- Holds the lid of a pool robot to its base, one at each side. Opened by hand, without tools, to empty the bags.
- Datum: axis of its 4 mm hinge pin on the base; x inward, z up. The pin's lugs stand 41 mm apart.
- The lid has a ledge at z 58. Its outer edge is a ramp at x 6.6, z 59.4, which falls inward at 12°.
- A bead 2 mm high crosses the ledge, its inner side at x 32.5.
- The base's side wall stands at x 5.7 just below the pin; the latch should come to rest on it when 60° open.
- Above the pin, from z 10 to 38, the base comes out to x 4.9; the shut latch must clear it.
- Load: the lid pulls upward with 110 N when the robot is lifted full. It must not spring open.
- Pool water, sun, 0 to 45 °C.
- Quantity: 40,000 a year.

An upward pull inboard of the pin tends to swing the latch open. The hook therefore bears on the ramp between x 6.6 and 11. Even at 11, the line to the pin leans only atan(11 / 58.4) = 10.7°, less than the ramp's 12°, so the load draws the latch shut.

The leg is 40 mm wide and about 3 mm thick at its top. 110 N at the hook's far end bends it with roughly 15 MPa, before counting the rib on its back that keeps the hook from tilting.

A tongue 1.4 mm thick and 21 mm long snaps over the bead. It has to rise 1.5 mm, which strains its root by 1.5 × 1.4 × 1.5 / 20.7² = 0.7%. Acetal stands that again and again. A finger under the lip of the tab lifts it.

A heel below the pin meets the side wall at 60°. Hook, tongue and heel form one profile, moulded along the pin.

The part in CadQuery (millimetres):

```python
"""Latch. Its origin lies on its pin; z runs up, but x runs outward, against the brief's. The places of wall, ledge, bead, ramp and pin are measured from the robot's middle and from the pool's floor. The hook lies behind the ramp on the lid's ledge; the tongue springs over the bead, and a finger under the tab's lip lifts it off again."""

import cadquery as cq
from math import cos, radians, sin, tan

TUB_DRAFT = 1
WING_X = 212
WING_Z = 27.5
SHELF_Z = 138
BEAD_X = 186
BEAD_H = 2
RAMP_X, RAMP_ANGLE, HOOK_L, HOOK_PLAY = 211.9, 12, 4.4, 0.4  # the hook lies past centre behind a ramp, so that its load draws it shut
LATCH_PIVOT, LATCH_W, LATCH_PIN, LATCH_OPEN = (218.5, 80), 40, (4, 50), 60
TONGUE_ROOT = -12
TONGUE_T = 1.4
TAB_H = 14
TAB_LIP = 5


def rise(angle):
    return tan(radians(angle))


def sine(angle):
    return sin(radians(angle))


def cosine(angle):
    return cos(radians(angle))


TONGUE_UP = BEAD_H + HOOK_PLAY + 0.3


def outline(points):
    """A flat outline in the XZ plane through (a, b), or (a, b, corner radius)."""
    shape = cq.Face.makeFromWires(cq.Wire.makePolygon([cq.Vector(p[0], 0, p[1]) for p in points], close=True))
    for a, b, *radius in points:
        if radius:
            corner = min(shape.Vertices(), key=lambda v: (v.Center() - cq.Vector(a, 0, b)).Length)
            shape = shape.fillet2D(radius[0], [corner])
    return shape.outerWire()


def mirrored(half):
    """An outline's points from those of its right half."""
    return half + [(-p[0], *p[1:]) for p in half[::-1] if p[0]]


def ramp_z(x):
    """The height of the ramp on the lid's ledge, with x and height measured in the robot."""
    return SHELF_Z + (x - RAMP_X + HOOK_L + 2) * rise(RAMP_ANGLE)


(x, z), back = LATCH_PIVOT, -4.2
bead, ledge = BEAD_X - x - 0.2, SHELF_Z - z
under, over = ledge + TONGUE_UP, ledge + TONGUE_UP + TONGUE_T
hook = [(a - x, ramp_z(a) + HOOK_PLAY - z) for a in (x + back - 0.6, RAMP_X - HOOK_L)]
heel = (x - WING_X - (z - 4.5 - WING_Z) * rise(TUB_DRAFT) + 0.03) / sine(LATCH_OPEN - 10)
tab = [(bead - 3.6, over + TAB_H), (bead - 3.6 - TAB_LIP, over + TAB_H - 0.5), (bead - 3.6 - TAB_LIP, over + TAB_H + 1.4), (bead - 1.6, over + TAB_H + 2, 1.5)]
tongue = [(TONGUE_ROOT, under), (bead, under), (bead, ledge + 0.5), (bead - 1.6, ledge + 0.5), (bead - 3.6, under + 0.3), *tab, (bead - 1.4, over), (TONGUE_ROOT, over)]
profile = [(back, 0), (back, hook[0][1] - 0.6), *hook, *tongue, (-8.5, ledge + 5.6), (-1.2, ledge + 5.6, 3), (0.3, 7), (2.6, 1.5), (3, -2),
           (heel * sine(10) + 1.4, 0.8 - heel * cosine(10)), (heel * sine(10), -heel * cosine(10)), (-1.5, -3.6)]

# the body narrows from its middle to both sides, with sharp inner corners
middle = outline(profile)
side = middle.offset2D(-LATCH_W / 2 * rise(0.55), "intersection")[0].moved(cq.Location(cq.Vector(0, LATCH_W / 2, 0)))
body = cq.Workplane(obj=cq.Solid.makeLoft([middle, side])).mirror("XZ", union=True)

barrel = (
    cq.Workplane("YZ")
    .polyline(mirrored([(0, 0), (LATCH_W / 2, 0), (LATCH_W / 2, 4.2), (0, 4.4)]))
    .close()
    .revolve(360, (0, 0), (1, 0))
)
rib = (  # the rib keeps the hook from tilting
    cq.Workplane("XZ")
    .add(outline([(-2, 3), (2.5, 3), (4.5, 20), (4.5, ledge + 5, 7), (-3.5, ledge + 5)]))
    .toPending()
    .extrude(1.4, both=True)
)
bore = LATCH_PIN[0] / 2 + 0.1
pin_hole = (
    cq.Workplane("YZ")
    .polyline(mirrored([(0, 0), (LATCH_W / 2, 0), (LATCH_W / 2, bore + 0.19), (0, bore)]))
    .close()
    .revolve(360, (0, 0), (1, 0))
)

result = body.union(barrel).union(rib).cut(pin_hole)
```
